Base of a two-microplate bench shaker; everything mounts on it. Positions: x, y in mm from the platform's centre at the foremost point of its 2 mm orbit, y rearward.
- Three upright shafts at (0, -49) and (±75, 26), each in two flanged bearings 8 x 16 x 5 (flange 18), entered from above and below; flange seats 9.5 apart.
- A 42 mm motor enters from below at (0, 13), slides 5 front to rear, and has leads reaching x 50. Its bracket takes M4 at (±31, -3) and (±31, 29).
- Housing screws, M4, rise at (±108, -50) and (±108, 42); M4 legs hang at (±108, -98) and (±108, 66).
- M8 x 1 sensor at (75, 9).
- Rear panel at y 87.2: M4 at x ±38 and ±78.
- Housing round the plate: inside x ±133, rear wall from y 82.5, open through to the rear panel at x ±90.
- Leave open: x ±90 ahead of y -70 (control board); x ±18 behind y 55 (leads).
- Ballast helps: other parts weigh 3.7 kg, limit 8 kg.
- 2,000 a year.

The brief wants three shafts held true and weight low down, so this is a 10 mm S235 plate, laser cut, drilled and tapped in a jig, and zinc plated. It weighs 350 cm³ x 7.85 g = 2.75 kg. At 16 mm it would weigh 4.4 kg and take the instrument past 8 kg.

The bearing seats are 16.02 mm, which leaves room for retaining compound, and are bored in one set-up so that their centres agree. A 20 mm spot face on top, nominally 0.5 mm deep, sets the 9.5 mm between flanges whatever thickness the plate is rolled to.

The motor's opening is 45 x 50 mm, which leaves 1.5 mm at each end of its slide. A 16 mm wide arm to the right lets the leads go in and out with it. The front is cut away 188 mm wide for the control board, and the rear 40 mm wide for the platform's leads. The rear panel's threads run 12 mm into the edge, with 3 mm of steel above and below.

CAD program (OpenSCAD, mm):

```openscad
// Chassis.

$fn = 96;
eps = 0.01;

function both(points) = [for (p = points, side = [-1, 1]) [side * p.x, p.y]];

M4_CLEAR = 4.5;
SHEET = 2;
REAR = 86.5;
BAY_W = 180;
BOSSES = both([[108, -50], [108, 42]]);
FOOT_H = 10;
LEG_L = 20;
CHASSIS_T = 10;
FEET = both([[108, -98], [108, 66]]);
CHASSIS_Z = FOOT_H + SHEET + LEG_L;
THROW = 1;
CRANKS = concat([[0, -50]], both([[75, 25]]));  // three cranks about the platform's centre of mass
SHAFTS = [for (p = CRANKS) [p.x, p.y + THROW]];
SEAT = 16.02;
SPOT_D = 20;  // spot faces set the flanges apart, however thick the plate is rolled
SPOT = 0.5;
SEAT_EDGE = 0.3;
MOTOR_AT = [0, 13];
MOTOR_D = 42;
MOTOR_SLOTS = both([[31, -16], [31, 16]]);
TENSION = 5;  // the motor slides to tighten the belt
SENSOR_AT = [75, 9];
LEAD_WAY_L = 51;  // the motor's leads go in and out with it, from below
LEAD_WAY_W = 16;
REAR_Y = REAR + 0.7;
REAR_TAP = 12;
REAR_HOLES = both([for (x = [38, 78]) [x, CHASSIS_Z + CHASSIS_T / 2]]);
MOTOR_BOLTS = [for (p = MOTOR_SLOTS) MOTOR_AT + p];
FILLET = 4;

module outline() {
    half = [
        [94, -68], [94, -112], [122, -112], [122, 78],
        [BAY_W / 2 - 2, 78], [BAY_W / 2 - 2, REAR_Y], [20, REAR_Y], [20, 50]
    ];
    offset(r = -FILLET) offset(r = 2 * FILLET) offset(delta = -FILLET)
        polygon(concat(half, [for (i = [len(half) - 1 : -1 : 0]) [-half[i].x, half[i].y]]));
}

module motor_opening() {
    // rounds the two corners where the lead way meets the motor's slot
    offset(r = -FILLET) offset(r = FILLET)
        translate(MOTOR_AT) {
            hull()
                for (side = [-1, 1])
                    translate([0, side * TENSION / 2])
                        circle(d = MOTOR_D + 3);
            translate([0, -LEAD_WAY_W / 2])
                offset(r = 5) offset(delta = -5)
                    square([LEAD_WAY_L, LEAD_WAY_W]);
        }
}

module chassis_blank() {
    difference() {
        outline();
        motor_opening();
    }
}

// bearing seat, chamfered at both ends, with its spot face on top
module seat() {
    r = SEAT / 2;
    spot_z = CHASSIS_T - SPOT;
    rotate_extrude()
        polygon([
            [0, -eps],
            [r + SEAT_EDGE + eps, -eps],
            [r, SEAT_EDGE],
            [r, spot_z - SEAT_EDGE],
            [r + SEAT_EDGE, spot_z],
            [SPOT_D / 2, spot_z],
            [SPOT_D / 2, CHASSIS_T + eps],
            [0, CHASSIS_T + eps]
        ]);
}

module holes(places, d) {
    for (p = places)
        translate([p.x, p.y, -eps])
            cylinder(h = CHASSIS_T + 2 * eps, d = d);
}

module chassis() {
    difference() {
        linear_extrude(CHASSIS_T) chassis_blank();

        for (p = SHAFTS)
            translate(p) seat();

        holes(BOSSES, M4_CLEAR);
        holes(concat(FEET, MOTOR_BOLTS), 4);
        holes([SENSOR_AT], 8);

        for (p = REAR_HOLES)
            translate([p.x, REAR_Y - REAR_TAP, p.y - CHASSIS_Z])
                rotate([-90, 0, 0])
                    cylinder(h = REAR_TAP + eps, r = 2);
    }
}

chassis();
```
